Mist from a robot's tower has to reach a spray head well above it. This part leads it up and carries the head.

- Datum: the floor of the socket in the tower's top, z = 0, with a 50 mm throat in it.
- The socket's bore is 63.5 mm and 40 mm deep. Two O-rings of 2 mm cord lie in grooves of 66.5 mm diameter, at z = 10 and z = 34. They must seal and hold the part, yet let a technician pull it out by hand.
- The head's lower edge is at z = 357. Its bore is 63.1 mm at a shoulder 20 mm further up, and it is cemented on.
- Head and nozzles weigh under 0.4 kg; the robot brakes at up to 3 m/s².
- Inside: 4 l/s of air with disinfectant mist. Outside: white, wiped down.
- Quantity: 400 a year.

White PVC pipe of 63 mm is a standard size that suits both bores. It stands the disinfectant, can be cemented and needs no paint. I saw it to 357 + 20 = 377 mm, so it meets the head's shoulder while it rests on the socket's floor.

The load is slight: 0.4 kg x 3 m/s² = 1.2 N. A 3 mm wall is plenty, and leaves a bore of 57 mm, in which 4 l/s rise at only 1.6 m/s.

In their grooves the O-rings are squeezed from 2 to 1.75 mm, or 12.5 %, which seals and grips but still lets a hand pull the pipe out. A square-cut end could nick them on the way in. The foot is therefore turned to a lead-in 3 mm long at 20 degrees. It starts at 60.8 mm, smaller than the 62.5 mm inside the rings in their grooves, and 1.9 mm of wall remains there.

The model, in OpenSCAD:

```openscad
// Mast.

$fn = 96;

GASKET_GAP = 2;
FRAME_T = 3;
LID_Z = 862;
LID_TOP = LID_Z + FRAME_T;
MAST_D = 63;  // metric pipe, ISO 161
MAST_WALL = 3;
MAST_LEAD = 3;  // leads the foot into the O-rings
MAST_LEAD_ANGLE = 20;
SOCKET_FLOOR = 12;
SOCKET_DROP = 32;
FLANGE_Z = LID_TOP + GASKET_GAP;
SOCKET_Z = FLANGE_Z - SOCKET_DROP;
HEAD_Z = 1204;
HEAD_LAP = 20;
MAST_Z = SOCKET_Z + SOCKET_FLOOR;
MAST_L = HEAD_Z + HEAD_LAP - MAST_Z;

// A piece about z, from its half section (r, z).
module turned(profile) {
    rotate_extrude() polygon(profile);
}

MAST_FOOT_D = MAST_D - 2 * MAST_LEAD * tan(MAST_LEAD_ANGLE);

r = MAST_D / 2;
bore = MAST_D / 2 - MAST_WALL;

turned([[bore, 0], [MAST_FOOT_D / 2, 0], [r, MAST_LEAD], [r, MAST_L], [bore, MAST_L]]);
```
